Ahead of each headlamp on a cleaning robot's hood, two slanted amber marks carry the lamp's line on toward the nose. They are not lit.

- The headlamp lens is clear amber. Its leading edge leans: over a height of 53 mm its top lies 23 mm further aft than its foot.
- The two marks stand at the lamp's height, their centres 38 mm apart, measured level along the hood. The nearer centre is 27 mm or so ahead of the lens's edge.
- They are bonded onto the painted hood, which bows by about half a millimetre over 40 mm.
- One piece must serve both sides of the robot.
- Washing, daylight and the odd knock. 800 a year.

Amber acrylic sheet has the lens's look and keeps its colour in daylight. A flat piece cut by laser needs no tool, and the cut leaves a clear edge. At 3 mm thick it stands proud of the hood like a lens, and the adhesive fills the half millimetre of bow, so it need not be formed.

The shape is a parallelogram 50 mm high and 23 mm wide, measured level. Its top is shifted by 18 mm, close to the lean of the lens's edge. With centres 38 mm apart, 15 mm of white hood shows between the two marks. The corners are rounded to 3 mm, so that they neither chip nor catch a cloth.

The piece has no front or back. Turned over, it leans the other way and fits the other side of the robot.

CAD program (FreeCAD, mm):

```python
"""Lamp stroke."""

import FreeCAD as App
import Part
from FreeCAD import Vector

GLAZING = 3
STROKE_SIZE = (23, 50, 18)

width, height, slant = STROKE_SIZE

points = [Vector((i * width + j * slant) / 2, j * height / 2, 0) for i, j in ((1, 1), (-1, 1), (-1, -1), (1, -1))]
face = Part.Face(Part.makePolygon(points + points[:1]))
stroke = face.extrude(Vector(0, 0, GLAZING))

corners = [e for e in stroke.Edges if e.BoundBox.ZLength > GLAZING / 2]
result = stroke.makeFillet(3, corners)
Part.show(result)
```
